Two upright plates per toy car, 60,000 a year, join floor, hood, wing and axles. Take x rearwards from midway between the axles, heights from the top of the 2.5 mm floor. The 2 mm axles turn at x ±31.25, height -7.4. Screws of 2 × 6 mm with 5 mm flanges come up through the floor at x ±22.8. The hood, 2.5 mm thick, rises rearwards at 26°, its top face and screw at x -34.5, height 12.5; its shoulders need a stop 4.5 mm ahead of the screw. The wing, also 2.5 mm, rises at 9°, its top face at x 47, height 36.8, with a 7.3 × 2.8 mm opening there and a screw in it. A hand puts 25 N on each plate through the wing and 31 N on its rear axle hole. In assembly a gear pushes the left plate sideways there with about 40 N.

One plate has to locate four neighbours, so I put every interface into a single laser-cut outline in 2.5 mm plywood, face grain upright. The grain then runs down the two lugs that pass through the floor and hold the axles in 2.2 mm holes.

For the sideways push I widen the rear lug: 40 N × 4.9 mm below the floor, on a section 20 mm wide, gives 9 MPa; at 11 mm it would be 17, which also holds but leaves less for a clumsy push. The front lug sees no such push and stays 11 mm. Both stand 0.45 mm clear of the screw flanges.

Screws bite into 1.3 mm slits in the edges, 0.6 mm deeper than the screw tips reach. The top edge steps down by the hood's thickness, which makes its stop. A 7 mm tab enters the wing and ends 0.3 mm below its top, so the screw clamps the wing and not the tab. Windows lighten the plate; the strut between the two rear ones is 5.2 mm wide.

The part in build123d (millimetres):

```python
"""Side plate."""

from math import cos, radians, sin
from build123d import *

PLY = 2.5  # three-ply basswood modelling sheet
SLOT_PLAY = 0.3
WHEELBASE = 62.5
AXLE_X = WHEELBASE / 2
AXLE_DROP = 7.4  # top of the chassis to the axles
LONG_SCREW = 6
SLIT_W, TIP_ROOM = 1.3, 0.6
SIDE_SCREW_X = 22.8
AXLE_HOLE = 2.2
HOOD_AT, HOOD_SLOPE = (-34.5, 12.5), 26  # top face at the screws: x, and height over the chassis
HOOD_STOP = -4.5
WING_AT, WING_SLOPE, WING_TAB = (47, 36.8), 9, 7
SIDE_NOSE_X, SIDE_CREST, COCKPIT_DIP, PYLON_TOP = -58.5, 27, (11, 20), (-13, 9)
SIDE_TAIL = [(65, 20.5), (65, 15.5), (55, 9), (56, 0)]
FOOT_RELIEF = [(-10, 0), (-8, 4), (8, 4), (10, 0)]
COCKPIT_WINDOW = [(-23, 7.5), (5, 7.5), (1.5, 16), (-3.5, 17)]
PYLON_WINDOW = [(32.5, 7.5), (46, 7.5), (33, 25.5), (23.5, 20.5)]
TAIL_WINDOW = [(49.5, 11.5), (57.5, 16.5), (58, 20), (39, 26)]
LUG_W, LUG_DEPTH, LUG_R = 11, 12, 4  # clear of the flanges of the screws beside them
REAR_LUG_W = 20  # it backs the gear while the axle is pushed through
LUGS = ((-AXLE_X, LUG_W), (AXLE_X + (REAR_LUG_W - LUG_W) / 2, REAR_LUG_W))  # middle and width


def on_slope(at, slope, along, up=0):
    """A point of the side plate, from its place along and above the top face of the hood or wing."""
    a = radians(slope)
    return at[0] + along * cos(a) - up * sin(a), at[1] + along * sin(a) + up * cos(a)


def shape(points):
    """A face from its corners, whichever way round they run."""
    area = sum(a[0] * b[1] - b[0] * a[1] for a, b in zip(points, points[1:] + points[:1]))
    with BuildSketch() as sketch:
        Polygon(*(points if area > 0 else points[::-1]), align=None)
    return sketch.sketch


def hood(along, up=0):
    return on_slope(HOOD_AT, HOOD_SLOPE, along, up)

def wing(along, up=0):
    return on_slope(WING_AT, WING_SLOPE, along, up)

nose = hood((SIDE_NOSE_X - HOOD_AT[0]) / cos(radians(HOOD_SLOPE)))
tab = [wing(-WING_TAB / 2, -PLY), wing(-WING_TAB / 2, -SLOT_PLAY), wing(WING_TAB / 2, -SLOT_PLAY), wing(WING_TAB / 2, -PLY)]
edge = [(SIDE_NOSE_X, 0), nose, hood(HOOD_STOP), hood(HOOD_STOP, -PLY), hood(SIDE_CREST, -PLY), COCKPIT_DIP,
        wing(PYLON_TOP[0], -PLY), *tab, wing(PYLON_TOP[1], -PLY), *SIDE_TAIL, *FOOT_RELIEF[::-1]]
slit_l = 2 * (LONG_SCREW + TIP_ROOM)
with BuildPart() as plate:
    with BuildSketch() as outline:
        add(shape(edge))
        # axle lugs, which pass down through the chassis
        for x, width in LUGS:
            with Locations((x, -LUG_DEPTH / 2)):
                Rectangle(width, LUG_DEPTH)
        fillet(outline.vertices().group_by(Axis.Y)[0], LUG_R)
        with Locations((-AXLE_X, -AXLE_DROP), (AXLE_X, -AXLE_DROP)):
            Circle(AXLE_HOLE / 2, mode=Mode.SUBTRACT)
        for window in (COCKPIT_WINDOW, PYLON_WINDOW, TAIL_WINDOW):
            add(shape(window), mode=Mode.SUBTRACT)
        # screw slits: two from below, one for the hood, one for the wing
        with Locations((-SIDE_SCREW_X, -PLY), (SIDE_SCREW_X, -PLY), Location(HOOD_AT, HOOD_SLOPE), Location(WING_AT, WING_SLOPE)):
            Rectangle(SLIT_W, slit_l, mode=Mode.SUBTRACT)
    extrude(amount=PLY)

result = plate.part
```
